The lift motor of a rental lifting cart needs a cover on its right side, against fingers, dust and knocks. It carries no load. The left side gets its mirror image. We make 200 a year, and there is no money for injection tools.

Datum: centre of the mast's front face, at the base plate's top; x right, y rearward, z up.
- Mast side: x = 37. Inner face of the leg: x = 197. The leg rises rearward at 34 degrees; its top passes through y = -4, z = 10, and it is 30 mm deep, square to the slope.
- Motor: 68 mm diameter at x = 103, y = 48; its brake ends at z = 137.
- A moving fork passes the front at y = -2.
- A steel panel behind takes M4 screws. Its outer face passes through y = 137, z = 92 and leans forward as it rises, at 53 degrees to the horizontal. Screw points: x = 58 and 140 at y = 129, z = 103; x = 58 at y = 105, z = 135.
- It comes off for service and is wiped clean.

At this volume and without injection tools, I vacuum-form the cover from 5 mm ABS sheet. Formed alone, it would also need a wall toward the mast, only to be cut away; that makes about 740 cm² of surface and leaves 1.8 mm. So I form it in one with the left cover, mast side to mast side, and saw the two apart. For each cover, the form then stretches a footprint of about 260 cm² to about 580 cm², which leaves a wall of about 2.2 mm on average; it is drawn as 2.1 mm. ABS takes knocks and wiping.

The form must leave its mould, so I let the rim follow the leg's 34 degree slope and pull square to that. Seen this way, the back wall still leans 3 degrees, and the front and outer walls far more. Nothing is undercut. Edges are rounded to 14 mm outside, so the sheet doesn't thin out in sharp corners.

The cover is open below and toward the mast. It starts 1 mm from the mast and ends 0.5 mm inside the leg, whose side closes the gap at the rim. Its front stays 4 mm behind the passing fork.

The back wall lies on the steel panel and has three 5.5 mm holes for the M4 screws. The extra clearance takes up the spread of a formed and trimmed part.

The part in CadQuery (millimetres):

```python
"""Right cover.

The solid stands on its rim, z = 0. Turned by SLOPE about x and then moved to y = 2, z = 0.5 from the brief's datum, it is in place.
The heights in the side view below count from the floor, 84 under that datum.
"""

import math
import cadquery as cq

CLEAR = {3: 3.4, 4: 4.5, 5: 5.5, 6: 6.6, 8: 9, 10: 11}  # clearance holes, ISO 273
SLOPE = 34
COVER_WALL, COVER_R = 2.1, 14  # formed from 5 mm sheet
COVER_X0, COVER_X1, COVER_TOP_X = 38, 196.5, 98
COVER_FOOT, COVER_BROW, COVER_CROWN, COVER_HEEL_Y = (2, 84.5), (10, 290), (62, 279), 139  # side view: y, z
COVER_SCREWS = ((58, 14), (58, 54), (140, 14))  # x, and how far up the back

COVER_HEEL = (COVER_HEEL_Y, COVER_FOOT[1] + (COVER_HEEL_Y - COVER_FOOT[0]) * math.tan(math.radians(SLOPE)))


def to_local(point):
    """A point (y, z) of the side view, in the cover's own frame."""
    y, z = point[0] - COVER_FOOT[0], point[1] - COVER_FOOT[1]
    c, s = math.cos(math.radians(SLOPE)), math.sin(math.radians(SLOPE))
    return cq.Vector(0, y * c + z * s, z * c - y * s)


FOOT, HEEL, CROWN, BROW = (to_local(p) for p in (COVER_FOOT, COVER_HEEL, COVER_CROWN, COVER_BROW))
BACK_WAY = (CROWN - HEEL).normalized()
COVER_BACK = cq.Plane(HEEL, xDir=(-1, 0, 0), normal=(0, BACK_WAY.z, -BACK_WAY.y))  # its y runs up the back


def cover_form(inset, start_x):
    """The right cover as a solid, set in by inset. It runs on below the rim."""
    below = [low + (low - high) * 0.2 for low, high in ((FOOT, BROW), (HEEL, CROWN))]
    side = cq.Workplane("YZ", origin=(start_x, 0, 0)).polyline([(p.y, p.z) for p in (*below, CROWN, BROW)]).close()
    if inset:
        side = side.offset2D(-inset, "intersection")

    # front view, with the sloping shoulder on the right
    lean = (COVER_X1 - COVER_TOP_X) / BROW.z
    shoulder_x = COVER_X1 - inset * math.hypot(1, lean)
    low, high = -100, 200
    front = (
        cq.Workplane("XZ")
        .polyline([
            (start_x - 10, low),
            (shoulder_x - lean * low, low),
            (shoulder_x - lean * high, high),
            (start_x - 10, high),
        ])
        .close()
        .extrude(300, both=True)
    )
    return (
        side.extrude(2 * COVER_X1)
        .intersect(front)
        .edges()
        .filter(lambda e: e.Center().z > 0 and e.Center().x > start_x + 1)
        .fillet(COVER_R - inset)
    )


def make_right_cover():
    above_rim = cq.Workplane("XY").box(1000, 1000, 500, centered=(True, True, False))
    holes = (
        cq.Workplane(COVER_BACK)
        .pushPoints([(-x, up) for x, up in COVER_SCREWS])
        .circle(CLEAR[5] / 2)
        .extrude(-2 * COVER_WALL)
    )
    return (
        cover_form(0, COVER_X0)
        .cut(cover_form(COVER_WALL, COVER_X0 - 1))
        .intersect(above_rim)
        .cut(holes)
    )


result = make_right_cover()
```
